Please design the lower of two hub plates for a six-rotor drone; 800 a year, used outdoors in dew. Origin at the hub's centre, x right, y back.

Six 10 mm square tubes lie on top, at 30, 90, 150 degrees and so on, each with M3 screws at radii 42 and 72. Each tube lifts up to 8 N at radius 280. Three rim blocks, at 180, 60 and -60 degrees, take M3 pairs at radius 77.5, 7 either side of their line.

Underneath hang a battery and payload, 1.4 kg together, on M3 standoffs at (±19, ±43). Landing gear brackets use M3 at (±10, ±72). A plug holder, 6 x 19 mm, sits at (52, -53) with M2 screws 6.5 either side in y.

Battery leads, 3.6 mm thick, and servo leads must pass down between the tubes, 58 to 67 from the centre, near -62 and 110 degrees.

The plate has to tie six arms together, carry what hangs below and let leads through. At full lift each arm presses on the plate with 8 x 208 / 30 = 55 N at its inner screw, so I want a stiff sheet without copper: glass-epoxy, 1.6 mm, drilled and routed, with varnished edges against dew.

It is a disc of 83 mm radius, which leaves 2.9 mm outside the outermost hole, one of the plug holder's. Windows between radii 54 and 69 pass the leads, with 5 mm corners. A 16 mm spoke stays under each arm, and the rim outside the windows is 14 mm wide. Apart from a 24 mm hole at the centre, the middle stays solid out to 54, because the standoff screws sit at radius 47.

One of the plug holder's screws would break into a window, so that spoke reaches 19 mm to one side of its arm's centreline. I repeat the seat and its holes in mirror image, and the plate then fits either way up.

The model, in build123d:

```python
"""Lower plate."""

import math
from build123d import *

M2_CLEAR, M3_CLEAR = 2.2, 3.2
ROTORS = 6
FRONT = -90  # angle of the front arm from x; the other arms follow clockwise, seen from above
ARM_BOLTS = (42, 72)  # radii
PLATE_R, PLATE_T, PLATE_BORE = 83, 1.6, 24
SPOKE, WINDOW_OUT, WINDOW_CORNER = 16, 69, 5
LOWER_WINDOW_IN = 54
BLOCK_ANGLES = (180, 60, -60)
BLOCK_BOLT = (77.5, 7)
BRACKET_BOLT = (10, ARM_BOLTS[1])
STANDOFF_AT = (19, 43)
SADDLE_AT = (52, -53)
SADDLE_BOLT = 6.5
SADDLE_SEAT = 19


def polar(radius, degrees):
    return radius * math.cos(math.radians(degrees)), radius * math.sin(math.radians(degrees))


def corners(x, y):
    return [(x, y), (-x, y), (-x, -y), (x, -y)]


ARM_ANGLES = [FRONT - 360 / ROTORS * k for k in range(ROTORS)]


def centre_plate(windows, holes):
    """A round plate with a spoke along each arm. It is the same either way up."""
    with BuildPart() as plate:
        with BuildSketch():
            Circle(PLATE_R)
            Circle(PLATE_BORE / 2, mode=Mode.SUBTRACT)
            add(windows, mode=Mode.SUBTRACT)
        extrude(amount=PLATE_T)
        with Locations(*[polar(r, a) for r in ARM_BOLTS for a in ARM_ANGLES], *holes):
            Hole(M3_CLEAR / 2)
        with Locations(*[Rot(0, 0, a) * Pos(BLOCK_BOLT[0], side * BLOCK_BOLT[1]) for a in BLOCK_ANGLES for side in (-1, 1)]):
            Hole(M3_CLEAR / 2)
    return plate.part


def plate_windows(middle):
    """The six gaps between the plate's middle, its spokes and its rim."""
    with BuildSketch() as windows:
        Circle(WINDOW_OUT)
        add(middle, mode=Mode.SUBTRACT)
        for angle in ARM_ANGLES[:3]:
            Rectangle(2 * PLATE_R, SPOKE, rotation=angle, mode=Mode.SUBTRACT)
        fillet(windows.vertices(), WINDOW_CORNER)
    return windows.sketch


SADDLE_BOLTS = [(SADDLE_AT[0], SADDLE_AT[1] + side * SADDLE_BOLT) for side in (-1, 1)]

with BuildSketch() as middle:
    Circle(LOWER_WINDOW_IN)
    for angle, side in ((ARM_ANGLES[-1], Align.MAX), (ARM_ANGLES[-2], Align.MIN)):
        Rectangle(PLATE_R, SADDLE_SEAT, rotation=angle, align=(Align.MIN, side))
with BuildPart() as plate:
    add(centre_plate(plate_windows(middle.sketch), corners(*STANDOFF_AT) + corners(*BRACKET_BOLT)))
    with Locations(*[(x, side * y) for x, y in SADDLE_BOLTS for side in (-1, 1)]):
        Hole(M2_CLEAR / 2)

result = plate.part
```
